Design the middle tube of a forearm crutch, which sets its length. The grip must be adjustable at least from 880 to 1,050 mm above the floor, without tools.

- Upper end: it butts against a 22 mm tube, 200 below the grip. A plug 19 across reaches 60 into yours, with a double snap button, 6 mm pins, 43 below the joint.
- Inside, from below: the leg tube, 19 across. It ends 480 above the floor and has the same kind of button at 425.
- A plastic collar is bonded over the lowest 22 mm. The crutch's rubber foot is 65 high and must stay below it.

A user may put 500 N on one crutch, up to 5° out of line, which is 44 N sideways at the tip. It gets knocked about and wiped down. 100 a year.

A 22 × 1.2 tube of 6061-T6 has a bore of 19.6, so the 19 mm leg slides in it with 0.3 a side. It matches the tube above and only needs sawing and drilling.

It is 505 long. Ten holes through both walls, 25 apart, begin 50 above the lower end. They set the grip from 855 to 1,080 mm. At the longest, 105 mm of leg is still inside; at the shortest, the rubber foot is well below the collar. One more hole, 43 from the top, takes the plug's button. All are 6.5 for the 6 mm pins.

The holes decide the strength. The worst is the highest of the ten at the longest setting, 650 above the tip: 44 N × 0.65 m = 29 N m on about 233 mm³ is some 120 MPa, under half the yield. The button's two pins press on the walls with 500 / (2 × 6 × 1.2) = 35 MPa.

The model, in FreeCAD:

```python
"""Crutch upper tube."""

import FreeCAD as App
import Part
from FreeCAD import Vector

UPPER_TUBE = (22, 1.2)
COLLAR_Z = 300
CRUTCH_PIN_Z = 425
TUBE_JOINT = 805
JOINT_PIN_Z = 762


def make_ring(bore_d, outside, width, start=0):
    base = Vector(0, 0, start)
    return Part.makeCylinder(outside / 2, width, base).cut(Part.makeCylinder(bore_d / 2, width, base))


TUBE_PITCH = 25
TUBE_HOLES = [CRUTCH_PIN_Z + TUBE_PITCH * k for k in range(-3, 7)] + [JOINT_PIN_Z]
UPPER_TUBE_HOLE = 6.5

d, wall = UPPER_TUBE
tube = make_ring(d - 2 * wall, d, TUBE_JOINT - COLLAR_Z, COLLAR_Z)
holes = [
    Part.makeCylinder(UPPER_TUBE_HOLE / 2, d + 2, Vector(-(d + 2) / 2, 0, z), Vector(1, 0, 0))
    for z in TUBE_HOLES
]

result = tube.cut(holes)
Part.show(result)
```
